Behind the cage of a test drone, the rear engine bearer hangs between two upright corner pieces, and this is one of them. Heights count from the bearer's top. The bearer is a channel 50.8 mm wide and 38.1 mm deep, which butts against the inner side face with its centreline 25.4 mm behind the front face. Two 31.75 mm stays reach the front face from the cage: one at 99 mm, sloping up toward the cage at 41.5°, and one at 47 mm, sloping down at 24.8°. A plate closes the top. All joints are welded, a hard set-down with engine torque presses down with 950 N, and four pieces are made a year.

The stays and the bearer meet upright faces, and a square tube lets them end in plain saw cuts. A 50.8 mm square 6061-T6 tube with a 3.25 mm wall matches the bearer's width and puts its centreline on the tube's own.

The axes of the stays meet 39 mm behind the front face, only 13 mm from the bearer's centreline. The 950 N therefore bends the joint with just 12 N m lengthways. Sideways it acts on the inner face, 25.4 mm off the middle, which adds 24 N m. The closed section takes both easily.

The piece is 172 mm long, from 43 mm below the bearer's top to 129 mm above it. That leaves about 5 mm under the channel and 9 mm over the upper stay's footprint for the weld beads. The bottom stays open, so weld gas and water get out without a vent hole.

The model, in FreeCAD:

```python
"""Engine knee. It lies along x from its lower end, with the bearer's top at x = 43; KNEE_Z counts from the ground, where that top is at 461."""

import FreeCAD as App
import Part
from FreeCAD import Vector

SQUARE = 50.8
WALL = 3.25
SQUARE_CORNER = 2
KNEE_Z = (418, 590)

length = KNEE_Z[1] - KNEE_Z[0]
bore = SQUARE - 2 * WALL

tube = Part.makeBox(length, SQUARE, SQUARE, Vector(0, -SQUARE / 2, -SQUARE / 2))
long_edges = [e for e in tube.Edges if e.BoundBox.XLength > length / 2]
tube = tube.makeFillet(SQUARE_CORNER, long_edges)
tube = tube.cut(Part.makeBox(length, bore, bore, Vector(0, -bore / 2, -bore / 2)))

result = tube
Part.show(result)
```
